A tilting machine table needs a fixed mark against which its tilt scale is read. The mark sits on the rounded top of a cast cheek, 26 mm in radius about the tilt axis and 19 mm thick. The scale is engraved on a 51 mm ring that turns just beside the cheek's inner face, with lines 2° apart. Two 2.5 mm rivet holes are ready in the crown, 12° either side of the top and 6 mm out from the inner face; the rivets have 4.5 mm heads. After the table's stops are set, the mark must still shift slightly to read zero before it is riveted. It carries no load, but meets coolant and chips. We need 1,500 a year.

The mark has to lie close to the ring and follow the crown, so I use a 12 mm wide strip of 0.8 mm stainless sheet, curved to the 26 mm radius. Its inner edge lies flush with the cheek's inner face. Stainless needs no coating against coolant.

The strip spans 44°, which leaves about 3 mm of metal between each rivet hole and the strip's end. The holes are 2.7 mm for 2.5 mm rivets. That gives 0.1 mm of shift each way, or 0.1/26 rad = 0.2°, for zeroing.

A laser cuts the outline and holes. The index line is 0.2 mm deep and runs from the inner edge halfway across, between the rivets, where it meets the scale.

The part in CadQuery (millimetres):

```python
"""Tilt pointer. Curved to the cheek's crown, with its line on +X.

Z is the tilt axis and +X points to the crown's top; the cheek's inner face is at z = -6.
"""

from math import cos, radians, sin
import cadquery as cq

TICK_VEE, TICK_DEPTH = 60, 0.2
RIVET_HOLE = 2.7
CROWN_R = 26
SHEET = 0.8
POINTER_W, POINTER_ARC, POINTER_RIVET = 12, 44, 12


def polar(r, angle):
    return cq.Vector(r * cos(radians(angle)), r * sin(radians(angle)))


def graduation(d, length, z):
    """The tick on +X of a rim of diameter d, running from its edge at z along the axis."""
    # The bottom of the tick's vee
    tick_root = polar(d / 2 - TICK_DEPTH, 0)
    vee = [tick_root + polar(r, side * TICK_VEE / 2) for r, side in ((0, 0), (0.6, -1), (0.6, 1))]
    return cq.Workplane("XY", origin=(0, 0, z)).polyline([(p.x, p.y) for p in vee]).close().extrude(length)


pointer = (
    cq.Workplane("XY")
    .moveTo(*polar(CROWN_R, -POINTER_ARC / 2).toTuple()[:2])
    .threePointArc((CROWN_R, 0), polar(CROWN_R, POINTER_ARC / 2).toTuple()[:2])
    .lineTo(*polar(CROWN_R + SHEET, POINTER_ARC / 2).toTuple()[:2])
    .threePointArc((CROWN_R + SHEET, 0), polar(CROWN_R + SHEET, -POINTER_ARC / 2).toTuple()[:2])
    .close()
    .extrude(POINTER_W / 2, both=True)
)

rivet_hole = cq.Workplane("YZ").circle(RIVET_HOLE / 2).extrude(CROWN_R + 2 * SHEET)
for side in (-1, 1):
    pointer = pointer.cut(rivet_hole.rotate((0, 0, 0), (0, 0, 1), side * POINTER_RIVET))

result = pointer.cut(graduation(2 * (CROWN_R + SHEET), POINTER_W / 2, -POINTER_W / 2))
```
